Design the front housing of a hand-sized robot controller. Datum is the centre of its front surface; x is across, y along, z outward.

It closes onto a floor plate of 66 x 95 mm at z = -22. Separate caps close the ends. The main board's top is at z = -17.5, with 2.2 mm tapping screws from behind at (-24.2, ±29.2) and (24.2, ±14.6). This board is 61 mm wide; notches at y = ±12, 8.8 mm wide and reaching in to x = ±27.7, clear the lower pins and their holes. The display board's top is at z = -7.4, screwed at (0, 36.5) and (±14, -31).

The display shows 41 x 28 mm, centred at y = 19. Keys: 10 x 10 mm at (0, -11), 10 x 7 mm at (0, -23.5), and triangles, base 13 and height 11 mm, pointing outward from x = ±9.7 at y = -11; corners 1.4 mm. A speaker sits at (22, 0).

Models are pinned to both sides, whose faces are 72 mm apart. Pins need 4.9 mm holes 7 mm deep, counterbored outside to 6 mm, 0.8 mm deep, for their collars, at y = ±12, ±20 and ±28, z = -8, and at y = ±12, z = -16. 150,000 a year.

This is a channel with the floor and ends left open, so one core forms the whole inside. ABS suits it: tough, and good-looking from the mould. Walls are 1.6 mm, with 6 mm radii along the front edges.

The pin holes need 7 mm of depth, which a thin wall lacks. I add pads outside, with short backings inside, so that a pin's lip snaps behind. Two slides form the sides, with pads and holes. The slide on the speaker's side also cuts five slits of 1.1 mm, which run 9 mm over the front.

Solid pads and backings, even under a roof that falls to z = -3.7, would be up to 5.4 mm thick above and between the holes. Beside 1.6 mm walls they would sink, and hold up every shot. So the slides core them from outside, 5.4 mm deep, with a pocket between neighbouring holes and one above the row, for which the pads' outer top edge stands at z = -1. Neighbouring holes are only 3.1 mm apart, so the walls round them are 1.15 mm, and only 0.6 mm beside the counterbores, which are shallow enough for such a rim to fill; the edges keep 1.4 to 1.9 mm, and where walls meet, the pads are about 2.5 mm thick at most.

Seven bosses of 4.4 mm hang from the front wall, each ending on its board, so the screws clamp board against boss. In the main board's four, pilot holes 10 mm deep would do for the screws, but the 5.9 mm above would be solid, 4.8 mm thick at the front wall, and would leave sink marks there. So these holes are 16.3 mm deep, and end at z = -1.2 like the other three. The key openings are 0.2 mm larger than the keys all round. The window's edges slope at 20 degrees, so that the display can be read from the side.

CAD program (FreeCAD, mm):

```python
"""Controller face."""

import math

import FreeCAD as App
import Part
from FreeCAD import Vector

PITCH = 8
DRAFT, BORE_DRAFT = 1, 0.6
BEAM_W, BEAM_T = 7.4, 7.8
HOLE_D = 4.9
CBORE_D, CBORE_DEPTH = 6.0, 0.8  # takes a pin's collar
BOSS_D = 4.4
PILOT_D = 1.75
CASE_W, CASE_L, CASE_R, CASE_WALL, CASE_OVER_LUGS = 66, 95, 6, 1.6, 72
FLOOR_Z = -22
WINDOW, WINDOW_Y = (41, 28), 19
KEY, BACK_KEY, KEY_Y, BACK_KEY_Y, ARROW_X, ARROW_L = 10, 7, -11, -23.5, 9.7, 11
KEY_PLAY = 0.2
SIDE_HOLES = [(12, -8), (20, -8), (28, -8), (12, -16)]
SLITS, SLIT_PITCH, SLIT_W, SLIT_IN = 5, 3.2, 1.1, 9  # the speaker's slits reach that far over the face
MAIN_BOARD, MAIN_Z = (61, 106, 1.6), -19.1
DISPLAY_BOARD = (43, 74, 1.2)
DISPLAY_Z = -8.6
CASE_SCREWS = [(-24.2, -29.2), (-24.2, 29.2), (24.2, -14.6), (24.2, 14.6)]
DISPLAY_SCREWS = [(0, 36.5), (-14, -31), (14, -31)]
MOUNT_T = 7
ORIGIN = Vector(0, 0, 0)
Y = Vector(0, 1, 0)
Z = Vector(0, 0, 1)


def taper(length, angle):
    return length * math.tan(math.radians(angle))


def outline(corners, radius, grow, z):
    """The wire around counterclockwise corners, rounded and then offset outward by grow."""
    bends = []
    for i, (x, y) in enumerate(corners):
        x0, y0 = corners[i - 1]
        x1, y1 = corners[(i + 1) % len(corners)]
        before = Vector(y - y0, x0 - x, 0).normalize()
        after = Vector(y1 - y, x - x1, 0).normalize()
        out = (before + after) * (1 / (1 + before.dot(after)))
        corner = Vector(x, y, z)
        if radius:
            centre = corner - out * radius
            middle = (before + after).normalize()
            bends.append([centre + n * (radius + grow) for n in (before, middle, after)])
        else:
            bends.append([corner + out * grow])
    edges = []
    for bend, following in zip(bends, bends[1:] + bends[:1]):
        if radius:
            edges.append(Part.Arc(*bend).toShape())
        edges.append(Part.LineSegment(bend[-1], following[0]).toShape())
    return Part.Wire(edges)


def drafted(corners, z0, z1, angle=DRAFT, radius=0, grow=0):
    """The profile, true to size at z0, drawn to z1 with draft."""
    shrink = taper(abs(z1 - z0), angle)
    return Part.makeLoft([outline(corners, radius, grow, z0), outline(corners, radius, grow - shrink, z1)], True, True)


def oblong(x0, x1, y0, y1):
    return [(x0, y0), (x1, y0), (x1, y1), (x0, y1)]


def mount_core():
    """The hole of a mounting lug along z, counterbored outside; a pin's lip snaps behind the inner face."""
    shoulder = BEAM_T / 2 - CBORE_DEPTH
    bore = Part.makeCylinder(HOLE_D / 2, BEAM_T, Vector(0, 0, -BEAM_T / 2))
    return bore.fuse(Part.makeCylinder(CBORE_D / 2, 2 * PITCH - shoulder, Vector(0, 0, shoulder)))


def case_section(inset, length):
    """The rounded channel of the face, or the room inside it."""
    body = drafted(oblong(inset - CASE_W / 2, CASE_W / 2 - inset, -length / 2, length / 2), FLOOR_Z, -inset, 0.7)
    edges = [e for e in body.Edges if abs(e.CenterOfMass.z + inset) < 0.01 and abs(e.CenterOfMass.x) > 1]
    return body.makeFillet(CASE_R - inset, edges)


def key_corners(kind):
    if kind == "arrow":
        return [(0, -KEY / 2 - 1.5), (ARROW_L, 0), (0, KEY / 2 + 1.5)]
    height = KEY if kind == "enter" else BACK_KEY
    return oblong(-KEY / 2, KEY / 2, -height / 2, height / 2)


KEYS = [
    ("enter", App.Placement(Vector(0, KEY_Y, 0), App.Rotation(Z, 0))),
    ("back", App.Placement(Vector(0, BACK_KEY_Y, 0), App.Rotation(Z, 0))),
    ("arrow", App.Placement(Vector(ARROW_X, KEY_Y, 0), App.Rotation(Z, 0))),
    ("arrow", App.Placement(Vector(-ARROW_X, KEY_Y, 0), App.Rotation(Z, 180))),
]
# x along the side, y up, z outward
SIDES = [App.Placement(ORIGIN, App.Rotation(Z, turn) * App.Rotation(Vector(1, 1, 1), 120)) for turn in (0, 180)]
PAD_OUT = CASE_OVER_LUGS / 2
PAD_IN = PAD_OUT - MOUNT_T
PAD_TOP, PAD_EDGE = -1, 1.5  # the pads' outer top edge leaves room for a pocket above the holes
POCKET_W, POCKET_R = 4, 3.6  # pockets between the holes, and how far they keep from a hole's axis


def pad_pockets():
    """One side's pockets, between the pin holes and above them, which keep the pads from sinking."""
    (first, row), (middle, _), _, (_, low) = SIDE_HOLES
    bottom, top = row + POCKET_R, PAD_TOP - PAD_EDGE
    floor = PAD_IN + CASE_WALL
    depth = PAD_OUT - floor
    half = PITCH + BEAM_T / 2 - PAD_EDGE
    pockets = []
    for side in (1, -1):
        keep = [Part.makeCone(POCKET_R + taper(depth, BORE_DRAFT), POCKET_R, depth, Vector(side * y, z, floor)) for y, z in SIDE_HOLES]
        for corners in (
            oblong(side * middle - PITCH, side * middle + PITCH, row - POCKET_W / 2, row + POCKET_W / 2),
            oblong(side * first - POCKET_W / 2, side * first + POCKET_W / 2, low, row),
        ):
            pocket = drafted(corners, PAD_OUT, floor, BORE_DRAFT)
            for cone in keep:
                pocket = pocket.cut(cone)
            pockets += pocket.Solids
        pockets.append(drafted(oblong(side * middle - half, side * middle + half, bottom, top), PAD_OUT, floor, BORE_DRAFT))
    return pockets


def side_cores(slits):
    """Pin holes, pockets and speaker slits of one side of the face, drawn toward +z."""
    holes = [(side * y, z) for y, z in SIDE_HOLES for side in (1, -1)]
    cores = [mount_core().translated(Vector(y, z, PAD_OUT - BEAM_T / 2)) for y, z in holes]
    cores += pad_pockets()
    if slits:
        for i in range(SLITS):
            x = (i - (SLITS - 1) / 2) * SLIT_PITCH
            cores.append(drafted(oblong(x - SLIT_W / 2, x + SLIT_W / 2, -14, 1), CASE_W / 2 - SLIT_IN, CASE_W / 2, -BORE_DRAFT))
    return cores


def pad_outline(x, top, half):
    """The section of a mounting pad at x, with its edge at half around the holes' axes."""
    (first, row), (last, _), (_, low) = SIDE_HOLES[0], SIDE_HOLES[2], SIDE_HOLES[3]
    slant = half * math.sqrt(0.5)
    a = Vector(x, first - half, top)
    b = Vector(x, first - half, low)
    c = Vector(x, first + half, low)
    d = Vector(x, first + half, row - half)
    e = Vector(x, last, row - half)
    f = Vector(x, last + half, row)
    g = Vector(x, last + half, top)
    return Part.Wire([
        Part.LineSegment(a, b).toShape(),
        Part.Arc(b, Vector(x, first, low - half), c).toShape(),
        Part.LineSegment(c, d).toShape(),
        Part.LineSegment(d, e).toShape(),
        Part.Arc(e, Vector(x, last + slant, row - slant), f).toShape(),
        Part.LineSegment(f, g).toShape(),
        Part.LineSegment(g, a).toShape(),
    ])


def side_pad():
    """The outside of a mounting pad on the +x side; its roof slopes down from the face."""
    half = BEAM_T / 2
    inner = pad_outline(PAD_IN, -0.5, half)
    outer = pad_outline(PAD_OUT, PAD_TOP, half - taper(MOUNT_T, BORE_DRAFT))
    return Part.makeLoft([inner, outer], True, True)


def pad_backing():
    """It hangs from the ceiling behind a pad, and makes the holes as long as a pin, whose lip snaps behind it."""
    first, half = SIDE_HOLES[0][0], BEAM_W / 2
    long, short = [
        drafted(oblong(PAD_IN - 0.05, CASE_W / 2 - CASE_WALL + 0.2, first - half, y + half), -2, z - half, BORE_DRAFT)
        for y, z in SIDE_HOLES[2:]
    ]
    return long.fuse(short).removeSplitter()


def four(shape):
    """The shape at both ends of both sides."""
    pair = [shape, shape.mirror(ORIGIN, Y)]
    return pair + [s.rotated(ORIGIN, Z, 180) for s in pair]


face = case_section(0, CASE_L)
face = face.multiFuse(four(side_pad())).removeSplitter()
face = face.cut(case_section(CASE_WALL, CASE_L + 2))
face = face.multiFuse(four(pad_backing())).removeSplitter()
for side, slits in zip(SIDES, (True, False)):
    face = face.cut([core.transformed(side.toMatrix()) for core in side_cores(slits)])
face = face.cut(drafted(oblong(-WINDOW[0] / 2, WINDOW[0] / 2, WINDOW_Y - WINDOW[1] / 2, WINDOW_Y + WINDOW[1] / 2), -CASE_WALL, 0, -20, radius=1))
face = face.cut(drafted(oblong(-0.5, 0.5, KEY_Y, WINDOW_Y), 0, -0.3, 10))  # the groove from window to enter key
for kind, place in KEYS:
    key = drafted(key_corners(kind), -CASE_WALL, 0, -DRAFT, radius=1.4, grow=KEY_PLAY)
    face = face.cut(key.transformed(place.toMatrix()))
for centres, end in ((CASE_SCREWS, MAIN_Z + MAIN_BOARD[2]), (DISPLAY_SCREWS, DISPLAY_Z + DISPLAY_BOARD[2])):
    boss_h = -CASE_WALL - end
    pilot_h = 0.4 - CASE_WALL - end  # into the front wall, so that no solid boss marks it
    bosses = [Part.makeCone(BOSS_D / 2, BOSS_D / 2 + taper(boss_h, 0.7), boss_h, Vector(x, y, end)) for x, y in centres]
    pilots = [Part.makeCone(PILOT_D / 2, PILOT_D / 2 - taper(pilot_h, BORE_DRAFT), pilot_h, Vector(x, y, end)) for x, y in centres]
    face = face.multiFuse(bosses).removeSplitter().cut(pilots)

result = face.removeSplitter()
Part.show(result)
```
